This part closes the rear of a servo motor over its encoder, against hosed water (IP65) and at up to 100 °C; 50,000 are needed a year. Its datum is the joint face, seen from the rear with x right and y up. The bracket in front is 80 mm square and has a 69.96 mm spigot, 3.5 high with an O-ring, M3 threads on an 82 mm circle at 60°, 150°, 240° and 330°, and a 2.5 mm dowel standing out 3 mm at radius 40, 248°. Inside, a 57 mm board and its wiring reach 13.7 mm back. A signal socket, 7.2 x 9.4 mm with a 7.2 x 11 mm head 1.5 deep, sits in the top face at y = 40, x = -14, 9.5 mm back; its plug's M2 screws stand at x = -7.5, 6.5 mm back, and x = -20.5, 12.5 mm back. Keys for M6 bolts must pass at x and y = ±31.8.

The cover needs a closed shell with a few accurate faces, so I die-cast it in A380 and machine only the joint, the top, the socket's window and the holes. The bracket's square outline continues, with a flute at each corner for the bolt keys.

The cast room is 69 mm wide at its mouth and 14.5 mm deep, which clears the wiring and leaves a 2.5 mm end wall. Its sides lean 3° to free the core. The first 4 mm are bored to 70 mm for the spigot, with a lead-in that spares the O-ring.

The four M3 screws sit in open reliefs, 12 mm behind the joint, so their heads stay inside the 17 mm length. They lie outside the O-ring and need no seal. The plug's M2 holes must be blind, since a through hole would let water in: the thinner wall is about 6.5 mm and the hole 4.7 mm deep. The dowel hole is 2.55 mm, free on its pin, because the spigot does the centring.

One cored pocket is shallower than the other three, which are 10 mm deep. It lies at x = -20.5, y = 35.5, outside the O-ring and beside the socket's window. At 10 mm it would leave only 0.6 mm of metal there, where a pore or a shifted core would let water in. It is 3 mm deep, which leaves over 2.5 mm.

The part in build123d (millimetres):

```python
"""Encoder cover."""

import math
from build123d import *

SQUARE = 80
COVER_AT = 98
BODY_END = 115
COVER_L = BODY_END - COVER_AT
FLUTE_AT, FLUTE_R, EDGE_R = 25.5, 6, 2
LOBE_R = 41  # each corner has two lobes: one with a cored pocket, at BODY_SCREW_ANGLE, and one for a cover screw
BODY_SCREW_ANGLE = 30
COVER_SCREW_ANGLE, COVER_SCREW_SEAT = 60, 110
RELIEF_R, SEAM_BEVEL, COVER_EDGE_R = 4, 0.5, 1
TOP = SQUARE / 2
CLEARANCE = {2.5: 2.9, 3: 3.4, 4: 4.5}
PITCH = {2: 0.4, 2.5: 0.45, 3: 0.5, 4: 0.7}
SIGNAL_THREAD = 3.6
DOWEL_R = 40
DOWEL_ANGLE = 248
DOWEL_DEEP = 5
DOWEL_FREE = 2.55
DOWEL_DRILL, CHIP_ROOM = 2.3, 0.7  # the hole before it is reamed
STOCK, DRAFT, CORE_DRAFT, CAST_R = 0.5, 1.25, 3, 1.2  # machining stock, draft, root radius
LEAD_IN = 0.3
COVER_BORE = 70
LOBE_POCKET_D = 5.2
COVER_POCKET_DEEP = 10
WINDOW_POCKET_DEEP = 3  # the pocket beside the socket's window stops short of it, to keep water out
PIN_DRAFT = 2
COVER_ROOM_D, COVER_WALL, COVER_MOUTH = 69, 2.5, 4
ENCODER_PLUG_AT = (14, 107.5)
ENCODER_SCREWS = [(-6.5, -3), (6.5, 3)]
ENCODER_SOCKET, ENCODER_SOCKET_TOP = (7.2, 9.4, 7.2), (7.2, 11)
SOCKET_R, SOCKET_LEDGE, SOCKET_PLAY, WINDOW_DEEP = 1.5, 1.5, 0.05, 12
UNDER = (Align.CENTER, Align.CENTER, Align.MAX)


def polar(radius, angle):
    return radius * math.cos(math.radians(angle)), radius * math.sin(math.radians(angle))


def lean(height, angle):
    return height * math.tan(math.radians(angle))


def level(shape, z):
    """The edges of a shape that lie flat at height z."""
    return shape.edges().filter_by(lambda e: abs(e.bounding_box().min.Z - z) + abs(e.bounding_box().max.Z - z) < 1e-3)


def half_section(points):
    """The sketch of a turned shape, from (radius, z) or (radius, z, corner radius)."""
    with BuildSketch(Plane.XZ) as section:
        Polygon(*[p[:2] for p in points], align=None)
        for r, z, corner in (p for p in points if len(p) > 2):
            fillet(section.vertices().sort_by_distance((r, z, 0))[0], corner)
    return section.sketch


def drill_depth(size, thread):
    return thread + 2 * PITCH[size]


def tapped_hole(size, thread):
    """A blind tapped hole down from z = 0, with the drill's point."""
    core, deep = (size - PITCH[size]) / 2, drill_depth(size, thread)
    with BuildPart() as hole:
        revolve(half_section([(0, 0), (size / 2, 0), (size / 2, -thread), (core, -thread), (core, -deep), (0, -deep - lean(core, 20))]), Axis.Z)
    return hole.part


def dowel_hole(size):
    """A blind reamed hole down from z = 0, with room for chips and the drill's point."""
    core, deep = DOWEL_DRILL / 2, DOWEL_DEEP + CHIP_ROOM
    with BuildPart() as hole:
        revolve(half_section([(0, 0), (size / 2, 0), (size / 2, -DOWEL_DEEP), (core, -DOWEL_DEEP), (core, -deep), (0, -deep - lean(core, 20))]), Axis.Z)
    return hole.part


def dowel_spot(z, way):
    """The dowel's place on a joint face at z that looks to the rear (1) or to the front (-1)."""
    return Location((*polar(DOWEL_R, DOWEL_ANGLE), z), (90 - 90 * way, 0, 0))


def body_section(z=0, top_stock=0):
    """The square with its four corner flutes, which leave room for the mounting bolts."""
    with BuildSketch(Plane.XY.offset(z)) as section:
        with Locations((0, top_stock / 2)):
            Rectangle(SQUARE, SQUARE + top_stock)
        with GridLocations(2 * FLUTE_AT + SQUARE, 2 * FLUTE_AT + SQUARE, 2, 2):
            RectangleRounded(SQUARE, SQUARE, FLUTE_R, mode=Mode.SUBTRACT)
        fillet(section.vertices().filter_by(lambda v: max(abs(v.X), abs(v.Y)) > TOP - 1), EDGE_R)
    return section.sketch


def drafted(face, height, angle):
    """A face drawn along its normal, its sides leaning in by the angle."""
    with BuildPart() as prism:
        extrude(face, amount=height)
        draft([side for side in prism.faces() if abs(side.normal_at().Z) < 0.5], Plane(face), angle)
    return prism.part


def core_pocket(face, depth):
    """The room that a die's core leaves along the face's normal: drafted, with a round root."""
    with BuildPart() as room:
        add(drafted(face, depth, CORE_DRAFT))
        fillet(level(room.part, (face.center() + face.normal_at() * depth).Z), CAST_R)
    return room.part


def lobe_pocket(plane, depth):
    with BuildSketch(plane) as mouth:
        Circle(LOBE_POCKET_D / 2)
    return core_pocket(mouth.sketch.face(), depth)


def core_pin(drill, depth):
    """A tapered hole cast down from z = 0, which that drill opens."""
    with BuildPart() as pin:
        Cone(drill / 2 - 0.1 - lean(depth, PIN_DRAFT), drill / 2 - 0.1, depth, align=UNDER)
    return pin.part


def top_plane(x, z):
    """A plane on the cover's top for the plug: seen from the rear, its x runs to the left; its y runs to the rear."""
    return Plane((-x, TOP, z), x_dir=(-1, 0, 0), z_dir=(0, 1, 0))


def socket_window(size, top):
    """The milled window for a socket, with a ledge at each end."""
    with BuildPart() as window:
        for (length, width), depth in ((size[:2], WINDOW_DEEP), (top, SOCKET_LEDGE)):
            with BuildSketch():
                RectangleRounded(length + 2 * SOCKET_PLAY, width + 2 * SOCKET_PLAY, SOCKET_R + SOCKET_PLAY)
            extrude(amount=-depth)
    return window.part


def cover_casting():
    """The encoder cover as it leaves the die; z = 0 is its rim."""
    screw, outline = Vector(polar(LOBE_R, COVER_SCREW_ANGLE)), body_section(SEAM_BEVEL, STOCK + 0.2)
    with BuildPart() as casting:
        extrude(outline, amount=COVER_L - SEAM_BEVEL, taper=DRAFT)
        fillet(level(casting.part, COVER_L), COVER_EDGE_R)
        extrude(-outline.face(), amount=SEAM_BEVEL + STOCK, taper=45)
        with BuildSketch(Plane.XY.offset(-STOCK), mode=Mode.PRIVATE) as room:
            Circle(COVER_ROOM_D / 2)
        add(core_pocket(room.sketch.face(), COVER_L - COVER_WALL + STOCK), mode=Mode.SUBTRACT)
        for k, deep in enumerate((COVER_POCKET_DEEP, WINDOW_POCKET_DEEP, COVER_POCKET_DEEP, COVER_POCKET_DEEP)):
            with PolarLocations(LOBE_R, 1, BODY_SCREW_ANGLE + 90 * k):
                add(lobe_pocket(Plane.XY.offset(-STOCK), deep + STOCK), mode=Mode.SUBTRACT)
        with Locations((0, 0, COVER_SCREW_SEAT - COVER_AT)), PolarLocations(LOBE_R, 4, COVER_SCREW_ANGLE):
            add(core_pin(CLEARANCE[3], COVER_SCREW_SEAT - COVER_AT + STOCK), mode=Mode.SUBTRACT)
        with BuildSketch(Plane.XY.offset(COVER_SCREW_SEAT - COVER_AT), mode=Mode.PRIVATE) as relief:
            Polygon(screw, screw + (12, 0), screw + (0, 12), align=None)
            offset(amount=RELIEF_R - 0.6)
        with PolarLocations(0, 4):
            add(extrude(relief.sketch, amount=COVER_L, taper=-CORE_DRAFT, mode=Mode.PRIVATE), mode=Mode.SUBTRACT)
    return casting.part


mouth = COVER_BORE / 2
with BuildPart() as cover:
    add(cover_casting())
    revolve(half_section([(0, -1), (SQUARE, -1), (SQUARE, 0), (mouth + LEAD_IN, 0), (mouth, 2 * LEAD_IN), (mouth, COVER_MOUTH), (0, COVER_MOUTH)]),
            Axis.Z, mode=Mode.SUBTRACT)
    split(bisect_by=top_plane(0, 0), keep=Keep.BOTTOM)
    with PolarLocations(LOBE_R, 4, COVER_SCREW_ANGLE):
        Hole(CLEARANCE[3] / 2)
    with Locations(top_plane(ENCODER_PLUG_AT[0], ENCODER_PLUG_AT[1] - COVER_AT)):
        add(socket_window(ENCODER_SOCKET, ENCODER_SOCKET_TOP), mode=Mode.SUBTRACT)
        with Locations(*ENCODER_SCREWS):
            add(tapped_hole(2, SIGNAL_THREAD), mode=Mode.SUBTRACT)
    with Locations(dowel_spot(0, -1)):
        add(dowel_hole(DOWEL_FREE), mode=Mode.SUBTRACT)

result = cover.part
```
